A reflex camera is in focus when its ground screen lies as far from the mirror as the film does. Making errors shift this by up to 0.35 mm either way, and this part lets the fitter correct it.

- Seat: a bore 22.4 mm across, with a ledge whose opening is 18 mm.
- Screen: glass, 22 mm across and 1.5 mm thick.
- Behind the screen a rubber ring is squeezed by the eyepiece. Its squeeze must not change with the setting.
- The 18 mm view must stay clear.
- Wanted: screen within 0.05 mm of its true place. The depth of focus is 0.2 mm.
- 150 cameras a year, with one stock size if possible.

Two equal rings give three settings: one on each side of the screen, both before it, or both behind. The stack's total height is the same each time, so the rubber ring is always squeezed alike.

A ring of thickness t moves the screen in steps of t and leaves an error of up to t / 2. With two rings of 0.3 mm the settings are -0.3, 0 and +0.3 mm. They cover errors of 0.45 mm either way and leave at most 0.15 mm. That is inside the depth of focus but misses the 0.05 mm wanted by 0.1 mm. Two rings of one size cannot reach it, so the ring is 0.1 mm thick and each camera takes six. That is still one stock size, 900 rings a year. The fitter shares the six out before and behind the screen. Together they are 0.6 mm high, like two rings of 0.3 mm, so the squeeze stays the same. The settings run from -0.3 to +0.3 mm in steps of 0.1 mm, which covers the 0.35 mm either way and leaves at most 0.05 mm.

The ring is laser cut from brass sheet (C260). It is 22 mm outside, like the screen, and drops into the seat with 0.2 mm all round. Before the screen, the bore of 18.4 mm stays hidden behind the 18 mm opening. Behind the screen the seat widens to 23.25 mm, where a ring can lie 0.6 mm off centre and cover 0.4 mm of the view at one edge. So the fitter centres the rings there before the eyepiece presses on them, and looks through it to see that the view is clear.

The part in CadQuery (millimetres):

```python
"""Screen shim."""

import cadquery as cq

SCREEN_SHIM = (18.4, 22, 0.1)  # each camera takes six; they are shared out before and behind the screen until screen and film are sharp together


def ring(bore, outside, thick):
    return cq.Workplane("XY").circle(outside / 2).circle(bore / 2).extrude(thick)


result = ring(*SCREEN_SHIM)
```
